Ten small electronics housings a year go to 100 m in seawater, where the pressure is 10 bar; each needs a body open at both ends. A plug with a lip of 102 mm or more closes each end. From its lip inward, a plug is 92.34 mm across for 11.5 mm and then 89.84 mm, to a total of 26 mm. It has a 3.53 mm O-ring on an 84.4 mm groove floor, 17.5 to 22.3 mm in, and three M4 threads 7 mm in, at 120°. The electronics stand up to 141 mm tall on one plug and are 82 mm wide. Crews open the housings at sea, and the O-ring must survive that.

Drawn 6061 tube, 102 mm outside with a 6.5 mm wall, needs turning only at its ends. The length is 200 mm: two 26 mm plugs and 141 mm of electronics, with 7 mm to spare.

Each end is bored to 90 mm for the seal, which squeezes the O-ring by a fifth. The first 12 mm are wider, at 92.5 mm. There the ring, about 91.5 mm across on its plug, passes the screw holes 0.5 mm clear. A 3.5 mm ramp then presses it into the sealing bore.

Pressure doesn't settle the wall: hoop stress is 1 × 51 / 6 = 8.5 N/mm². The countersunk screws do. Their 9.6 mm countersinks go 2.55 mm deep into the 4.75 mm wall at the wide bore and leave 2.2 mm beneath.

The tube is hard anodised against seawater. The countersinks are left bare, so the screws connect it electrically to the plugs and any anodes on them.

The model, in build123d:

```python
"""Case tube."""

import math
from build123d import *

UP = (Align.CENTER, Align.CENTER, Align.MIN)
CLEAR = {1.6: 1.8, 3: 3.4, 4: 4.5, 5: 5.5, 6: 6.6}


def sin(degrees):
    return math.sin(math.radians(degrees))


def cos(degrees):
    return math.cos(math.radians(degrees))


TUBE_WALL = 6.5
WALL = 6
SEAL_BORE_L = 30
PILOT_L = 11.5
PILOT_STEP = 2.5
RAMP_L = 3.5
RADIAL_Z = 7
RADIAL_AZ = (0, 120, 240)
RADIAL_SINK = 9.6
CASE_D, CASE_L = 102, 200


def half_section(points):
    """A turned piece's half section, from (radius, height) points."""
    with BuildSketch(Plane.XZ) as section:
        Polygon(*points, align=None)
    return section.sketch


def hole(d, depth):
    with Locations((0, 0, -depth)):
        Cylinder(d / 2, depth + 0.2, align=UP, mode=Mode.SUBTRACT)


def countersink(d):
    with Locations((0, 0, -d / 2)):
        Cone(0, d / 2 + 0.5, d / 2 + 0.5, align=UP, mode=Mode.SUBTRACT)


def radially(az, radius, z):
    """A place on a cylinder, with z pointing outward, x round it and y up."""
    return wall(az, radius, 0, z)


def wall(az, out, along, z):
    """A place on an upright plane that faces az: z is its normal, x runs along it and y is up."""
    return Plane((out * cos(az) - along * sin(az), out * sin(az) + along * cos(az), z), (-sin(az), cos(az), 0), (cos(az), sin(az), 0)).location


def tube_mouth(d):
    """The bore from one end inward: a pilot that takes the screws, a ramp, the sealing bore, and the tube as drawn."""
    bore = d / 2 - WALL
    pilot = bore + PILOT_STEP / 2
    return [(pilot + 0.5, 0), (pilot, 0.5), (pilot, PILOT_L + 0.5), (bore, PILOT_L + 0.5 + RAMP_L), (bore, SEAL_BORE_L), (d / 2 - TUBE_WALL, SEAL_BORE_L + 1)]


d = CASE_D
length = CASE_L

mouth = tube_mouth(d)
with BuildPart() as tube:
    revolve(half_section([*mouth[::-1], (d / 2, 0), (d / 2, length), *[(r, length - z) for r, z in mouth]]), Axis.Z)
    with Locations([radially(az, d / 2, z) for az in RADIAL_AZ for z in (RADIAL_Z, length - RADIAL_Z)]):
        hole(CLEAR[4], WALL + 1)
        countersink(RADIAL_SINK)

result = tube.part
```
